- Two of these hold the nose camera of a quadcopter, one on each side, and let its tilt be set by hand tools.
- The camera is 19 mm wide and weighs 9 g. Each side has two M2 threads, 4 mm deep: one on the pivot, one 6.5 mm from it toward the tail and 17.5° above level when the camera looks straight ahead.
- M2 x 5 screws with a nylon locking patch and 0.3 mm washers go in from outside.
- Tilt runs from level to 35° up, must stop at both ends and must hold against vibration from rotors at up to 23,000 rpm.
- The pivot is midway between floor and deck, which are 30 mm apart. Slots centred on it take a tab 12 mm long and 2 mm thick; the floor is 3 mm thick and the deck 2 mm.
- 4,000 a year; outdoors, dry.

The second screw swings from 17.5° above level to 17.5° below, so an arc slot of 6.5 mm radius does the guiding, and its ends are the stops. The slot is 2.3 mm wide and lies evenly about the level line. That makes the cheek the same upside down, and one shape fits both sides.

It is routed from 2 mm phenolic laminate, which leaves 2.7 mm of each screw in the camera's thread. All four screws clamp the tilt.

Against rattling, the shoulders stand 30.1 mm apart in the 30 mm bay, so closing the deck pinches them. A round inner corner beside a tab would hold the shoulder off the plate, so each tab has reliefs 1.2 mm deep next to it, wide enough for a 1.5 mm cutter. Tabs are 1.8 mm high and end below the deck's top face.

The part in OpenSCAD (millimetres):

```openscad
// Camera cheek. About the camera's pivot, x toward the tail. The arc slot's ends stop the tilt.

$fn = 96;

BAY_H = 30;
M2_CLEAR = 2.3;
TAB_H = 1.8;
LOCK_R = 6.5;
TILT = 35;
CHEEK_T = 2;
CHEEK_FRONT = 15;
CHEEK_BACK = 14;
CHEEK_TAB = 12;
CHEEK_PINCH = 0.05;  // each shoulder stands so far beyond half the bay's height, and closing the deck clamps it

function unit(v) = v / norm(v);
function polar(r, a) = r * [cos(a), sin(a)];

// Points on an arc about c, from angle start through sweep.
function arc(c, r, start, sweep) =
    let (n = ceil($fn * abs(sweep) / 360))
    [for (i = [0:n]) c + polar(r, start + sweep * i / n)];

// The points that round corner p, between its neighbours a and b, to radius r.
function rounded(a, p, b, r) =
    r == 0 ? [p] :
    let (
        u = unit(a - p),
        v = unit(b - p),
        half = acos(u * v) / 2,
        c = p + unit(u + v) * r / sin(half),
        start = p + u * r / tan(half) - c
    )
    arc(c, r, atan2(start.y, start.x), sign(cross(v, u)) * (180 - 2 * half));

// A face from corners [x, y, radius].
module outline(corners) {
    n = len(corners);
    xy = [for (c = corners) [c.x, c.y]];
    polygon([for (i = [0:n - 1])
        each rounded(xy[(i + n - 1) % n], xy[i], xy[(i + 1) % n], corners[i].z)]);
}

// A slot of width w along an arc of radius r, centred on +x.
module arc_slot(r, angle, w) {
    a = angle / 2;
    polygon(concat(
        arc([0, 0], r + w / 2, -a, angle),
        arc(polar(r, a), w / 2, a, 180),
        arc([0, 0], r - w / 2, a, -angle),
        arc(polar(r, -a), w / 2, 180 - a, 180)
    ));
}

top = BAY_H / 2 + CHEEK_PINCH;
tab = CHEEK_TAB / 2;
upper = [
    [CHEEK_BACK - 2, 4, 4], [CHEEK_BACK, top - 4, 2], [CHEEK_BACK, top, 0.5],
    [tab + 2, top, 0], [tab + 2, top - 1.2, 0.9], [tab, top - 1.2, 0.9], [tab, top + TAB_H, 0.5],  // reliefs let the shoulders seat
    [-tab, top + TAB_H, 0.5], [-tab, top - 1.2, 0.9], [-tab - 2, top - 1.2, 0.9], [-tab - 2, top, 0], [-CHEEK_FRONT, top, 0.5]
];
lower = [for (i = [len(upper) - 1:-1:0]) [upper[i].x, -upper[i].y, upper[i].z]];

linear_extrude(CHEEK_T)
    difference() {
        outline(concat(upper, lower));
        circle(d = M2_CLEAR);
        arc_slot(LOCK_R, TILT, M2_CLEAR);
    }
```
